A walking aid holds the wearer's calf in a plastic cuff, and this part lines the cuff's hollow face. That face has a 54.8 mm radius; measured from the fixing screw's axis at its middle, it reaches 19 mm down and 23 mm up on the centre line, and upright strap slots begin 34 mm to each side. A steel plate lies in a pocket there, 22 mm wide and 12 mm high about the axis, with a smaller recess below it that ends 11.3 mm from the axis; the calf must feel neither. The cuff sits on the calf's outer side and pushes it forward, along the hollow's curve, with about 9 N at each stride, through clothes and sweat. Quantity: 4,000 a year.

The pad spreads a light push and hides the steel plate and the recess under it. The push runs along the curve, so the pad meets it only with its rear half, which faces it with 7.5 mm of depth and 32 mm of height: 9 N on that is about 0.04 MPa if the strap takes none. Soft open-cell foam would go nearly flat at that; firm closed-cell foam 3 mm thick is enough, and soaks up no sweat.

It is a plain rectangle, about 58 mm long round the calf and 32 mm high. It is centred 2 mm above the screw's axis. Its lower edge then lies about 14 mm below the screw's axis, past the recess at 11.3 mm, and it stays inside the cuff's edge above and below.

Sideways it ends about 28 mm from the middle. That leaves 6 mm to the strap slots, so the strap does not rub the foam or lift its ends.

The pad is cut flat on a steel-rule die. Foam this thin bends easily to the cuff's radius, so it needs no moulded shape. It is glued in after the plate, which it then also keeps from falling out when the screw is undone.

The model, in CadQuery:

```python
"""Cuff pad, bent as worn.

The origin is at one end of the pad, in the middle of its thickness and height. z runs up the calf;
the screw's axis passes the pad's mid-length at about z = -2.
"""

from math import cos, radians, sin
import cadquery as cq

CUFF_T = 2.5
CUFF_R = 56
CUFF_PAD_T, CUFF_PAD_H, CUFF_PAD_ARC = 3, 32, 28

CUFF_PAD_R = CUFF_R - (CUFF_T + CUFF_PAD_T) / 2


def pad_point(degrees, side, along=0):
    """A point beside the pad's middle line, at an angle round the bend and a length along the tangent there."""
    a = radians(degrees)
    r = CUFF_PAD_R - side
    return (
        CUFF_PAD_T + r * sin(a) + along * cos(a),
        CUFF_PAD_R - r * cos(a) + along * sin(a),
    )


half_t = CUFF_PAD_T / 2

# The edge view: a bend with a short straight at each end
result = (
    cq.Workplane("XY")
    .moveTo(0, -half_t)
    .lineTo(CUFF_PAD_T, -half_t)
    .threePointArc(pad_point(CUFF_PAD_ARC, -half_t), pad_point(2 * CUFF_PAD_ARC, -half_t))
    .lineTo(*pad_point(2 * CUFF_PAD_ARC, -half_t, CUFF_PAD_T))
    .lineTo(*pad_point(2 * CUFF_PAD_ARC, half_t, CUFF_PAD_T))
    .lineTo(*pad_point(2 * CUFF_PAD_ARC, half_t))
    .threePointArc(pad_point(CUFF_PAD_ARC, half_t), (CUFF_PAD_T, half_t))
    .lineTo(0, half_t)
    .close()
    .extrude(CUFF_PAD_H / 2, both=True)
)
```
